This closes the connector box on top of a servo motor and carries its power socket. Use the centre of the box as datum.

The aluminium box is 59 mm square with 1.5 mm corners, and has M4 threads on a 40 mm square. Steel washers hold the plate 0.8 mm above it, with a gasket between.

The socket has a 32.5 mm square flange with M3 screw holes on a 24.6 mm square. Its round tail is 25.4 mm across and hangs 8 mm below the flange. The M3 screws have 6.1 mm left below the gasket under the flange.

People will lean on the plug and pull the cable, and coolant gets everywhere outside. The socket must come off as one unit with the plate, with no loose nuts inside. 1,500 a year.

With no nuts allowed inside, the M3 threads have to be in the plate itself. That sets the thickness: 5 mm of 5052 gives ten threads, and stiffens the plate against pulls on the plug. The screws come through by 1.1 mm, so the thread is used to its full depth.

The outline repeats the box, 59 mm square. A 26 mm hole lets the 25.4 mm tail through with 0.3 mm all round, and leaves rim under the flange for its gasket. The M4 holes are 4.5 mm.

A flat plate needs no mould: it is cut by laser, then its screw holes are drilled and tapped in a jig. It is tumbled and painted. The M3 holes run right through, so the screws go in with thread lock, which also seals them.

The part in build123d (millimetres):

```python
"""Connector plate."""

from build123d import *

CLEARANCE = {3: 3.4, 4: 4.5, 6: 6.6}
BOX = 59
BOX_CORNER_R = 1.5
PLATE_T = 5
PLATE_SCREWS = 40
RECEPTACLE_SCREWS = 24.6
TAIL_HOLE_D = 26
LOW = (Align.CENTER, Align.CENTER, Align.MIN)


def box_outline(hole_d):
    with BuildSketch() as outline:
        RectangleRounded(BOX, BOX, BOX_CORNER_R)
        with GridLocations(PLATE_SCREWS, PLATE_SCREWS, 2, 2):
            Circle(hole_d / 2, mode=Mode.SUBTRACT)
    return outline.sketch


with BuildPart() as plate:
    extrude(box_outline(CLEARANCE[4]), amount=PLATE_T)
    Cylinder(TAIL_HOLE_D / 2, PLATE_T, align=LOW, mode=Mode.SUBTRACT)
    with GridLocations(RECEPTACLE_SCREWS, RECEPTACLE_SCREWS, 2, 2):
        Cylinder(3 / 2, PLATE_T, align=LOW, mode=Mode.SUBTRACT)

result = plate.part
```
